The drive bay of a gripper opens to both sides and is closed by thin sheet panels. A seal round each opening keeps dust from the gears and the circuit board. Datum: base centre of one side, z up, mm.

- Opening: 92 wide, up to z = 53, with 2 mm upper corners.
- Land round it: 102.6 wide, up to z = 58.5, with 8.5 mm upper corners. The body ends at z = 4, where another seal takes over.
- Gap between land and panel: 1.0.
- The panel is 1.5 mm aluminium, held by tabs at its top. It must not bow, and it slides on from below over the seal.
- Dust only, no water.
- 800 a year.

A thin panel held at its top only by tabs would bow over a firm gasket, so I use very soft polyurethane foam. It is 1.5 mm thick and is squeezed by a third in the 1.0 mm gap. At about 5 kPa over some 800 mm² it pushes on the panel with only 4 N.

The shape is an arch, open at the bottom where the other seal begins. Its strip is 4 mm wide and starts 0.5 mm outside the opening, so no foam hangs into the bay. The outside is 101 mm wide and ends at z = 57.5. With 6 mm outer corners it stays inside the rounded land.

Foam this soft would shift as the panel slides over it, so the sheet is self-adhesive and sticks to the body. A steel-rule die cuts it in one stroke.

The part in build123d (millimetres):

```python
"""Cover gasket. Self-adhesive foam round the drive bay, drawn flat at its free thickness: y is the height above the base, z runs from the land out to the panel"""

from build123d import *

FOOT_H = 4
WINDOW_X, CEILING_Z, WINDOW_R = 46, 53, 2  # drive bay
GASKET_T = 1.5
GASKET_W = 4
GASKET_MARGIN = 0.5


def tongue(width, bottom, top, radius):
    """A panel with two round upper corners."""
    with BuildSketch() as sketch:
        with Locations((0, bottom)):
            Rectangle(width, top - bottom, align=(Align.CENTER, Align.MIN))
        fillet(sketch.vertices().group_by(Axis.Y)[-1], radius)
    return sketch.sketch


def gasket_outline():
    width, top = 2 * (WINDOW_X + GASKET_MARGIN), CEILING_Z + GASKET_MARGIN
    with BuildSketch() as sketch:
        add(tongue(width + 2 * GASKET_W, FOOT_H, top + GASKET_W, WINDOW_R + GASKET_W))
        add(tongue(width, 0, top, WINDOW_R), mode=Mode.SUBTRACT)
    return sketch.sketch


with BuildPart() as gasket:
    extrude(gasket_outline(), amount=GASKET_T)

result = gasket.part
```
